Background: a gear motor turns a mill drum through a flexible coupling. This is the motor's half.

Distances are from the face toward the drum:
- The motor shaft, 39.97 mm across, ends flush with this face. The gear housing starts at 75 mm.
- A 12 x 8 x 56 mm key, centred 32.5 mm in, stands 3 mm out of the shaft.
- Four driving pins stand on a 122 mm circle at 45° to the key. Each has an 18 mm shoulder on the face, then an 11.97 mm seat 12 mm long, then an M10 end; the stem is 33 mm long, its last 18 mm threaded. Lock nuts 11.4 mm high and washers 20 mm across and 2 mm thick go behind.
- No pressing or hammering is allowed: the gear's bearings would take the force.
- Torque: 280 N m, both ways.

Needed: 200 a year.

Since nothing may be forced onto the motor shaft, the bore is reamed to 40.00 mm and slides on by hand with 0.03 mm of play. The key carries the torque at 106 MPa on its flank, and an M10 set screw over it, 47 mm from the face, keeps the half in place.

The flange is 16 mm thick. The pins' threads begin 15 mm behind the shoulder, so the nuts clamp the flange before they run out of thread. Flange, washer and nut take 29.4 mm of the 33 mm stem. The pin holes are 12 mm, a close fit on the seats.

The 94 mm hub leaves 4 mm beside each washer. Its length of 65 mm covers the whole key and stays 10 mm clear of the gear housing. The flange is 158 mm across.

It is turned from C45, with the keyway broached right through.

The part in CadQuery (millimetres):

```python
"""Pin half."""

import cadquery as cq

CHAMFER = 1
SHOULDER_R = 1
FLANGE_D = 158
PIN_FLANGE = 16
HUB_D = 94
HUB_L = 65
PINS = 4
PIN_CIRCLE = 122
PIN_SEAT = 12
SEAT_D = 40
KEY_W = 12
KEYWAY_TOP = 23.3
SET_D = 10
SET_Z = 47

hub = cq.Workplane("XY").circle(HUB_D / 2).extrude(HUB_L)
keyway = cq.Workplane("XY").box(KEYWAY_TOP, KEY_W, HUB_L, centered=(False, True, False))
pin_holes = (
    cq.Workplane("XY")
    .polarArray(PIN_CIRCLE / 2, 180 / PINS, 360, PINS)
    .circle(PIN_SEAT / 2)
    .extrude(PIN_FLANGE)
)
set_hole = cq.Workplane("YZ", origin=(0, 0, SET_Z)).circle(SET_D / 2).extrude(HUB_D)

result = (
    cq.Workplane("XY")
    .circle(FLANGE_D / 2)
    .extrude(PIN_FLANGE)
    .union(hub)
    .edges(cq.selectors.RadiusNthSelector(0))
    .edges("<Z")
    .fillet(SHOULDER_R)
    .edges(cq.selectors.RadiusNthSelector(-1))
    .chamfer(CHAMFER)
    .faces(">Z")
    .workplane()
    .hole(SEAT_D)
    .faces(">Z")
    .edges()
    .chamfer(CHAMFER)
    .cut(keyway)
    .cut(pin_holes)
    .cut(set_hole)
)
```
